We need the dark panel that closes the upper nose of a rescue drone, round a pilot camera and two range sensors. Take the camera's axis as datum. The panel lies on a flat floor in a recess 120 mm wide, from 14 below the datum to 20 above it, with upper corners of radius 17. The recess is 7 deep.

The camera's barrel is 14 in diameter and stands 4 proud of the floor. The sensors' noses, 7 in diameter, sit 41.5 to each side at the same height and stand 2 proud. None of the three may look through tinted material. The panel carries no load but meets rain, sun and -10 to 40 °C. We build 150 drones a year.

The panel is flat, bears no load and must be dark, so I cut it by laser from 2 mm tinted acrylic. No tool is needed for 150 a year.

It measures 117 x 32. That leaves 1.5 at the sides and top and 0.5 above the sill, so the sheet can grow in the sun without jamming. The upper corners have radius 15.5, which keeps the gap even round the recess's 17.

All three eyes get open holes. The camera's is 17 in diameter, 1.5 clear all round. Each sensor gets an upright slot 8 wide and 11 high, which leaves 0.5 at its sides and 2 above and below. At 2 thick, the panel's face lies flush with the sensors' noses, and the camera stands 2 proud. The panel is bonded to the recess floor.

CAD program (FreeCAD, mm):

```python
"""Nose window."""

import FreeCAD as App
import Part
from FreeCAD import Vector

SIDES = (1, -1)
MOUTH = (120, 116)
MOUTH_Z = 328
MOUTH_R = 17
BROW_Z = 349
EYE_Z, EYE_X, WINDOW_T = 366, 41.5, 2


def round_corners(plate, y, radius):
    """The plate with its upright edges at y rounded."""
    edges = [e for e in plate.Edges
             if abs(e.CenterOfMass.y - y) < 1e-4 and abs(e.CenterOfMass.z - WINDOW_T / 2) < 1e-4]
    return plate.makeFillet(radius, edges)


def slot(x, length, width, height):
    """An upright slot along y, centred on (x, 0)."""
    r, h = width / 2, (length - width) / 2
    a, b = Vector(x + r, -h, 0), Vector(x + r, h, 0)
    c, d = Vector(x - r, h, 0), Vector(x - r, -h, 0)
    wire = Part.Wire([
        Part.LineSegment(a, b).toShape(),
        Part.Arc(b, Vector(x, h + r, 0), c).toShape(),
        Part.LineSegment(c, d).toShape(),
        Part.Arc(d, Vector(x, -h - r, 0), a).toShape(),
    ])
    return Part.Face(wire).extrude(Vector(0, 0, height))


top, low = MOUTH_Z + MOUTH[1] / 2 - 1.5 - EYE_Z, BROW_Z + 3.5 - EYE_Z
half = MOUTH[0] / 2 - 1.5
window = Part.makeBox(2 * half, top - low, WINDOW_T, Vector(-half, low, 0))
window = round_corners(window, low, 2)
window = round_corners(window, top, MOUTH_R - 1.5)

window = window.cut(Part.makeCylinder(8.5, WINDOW_T))
for s in SIDES:
    window = window.cut(slot(s * EYE_X, 11, 8, WINDOW_T))

result = window
Part.show(result)
```
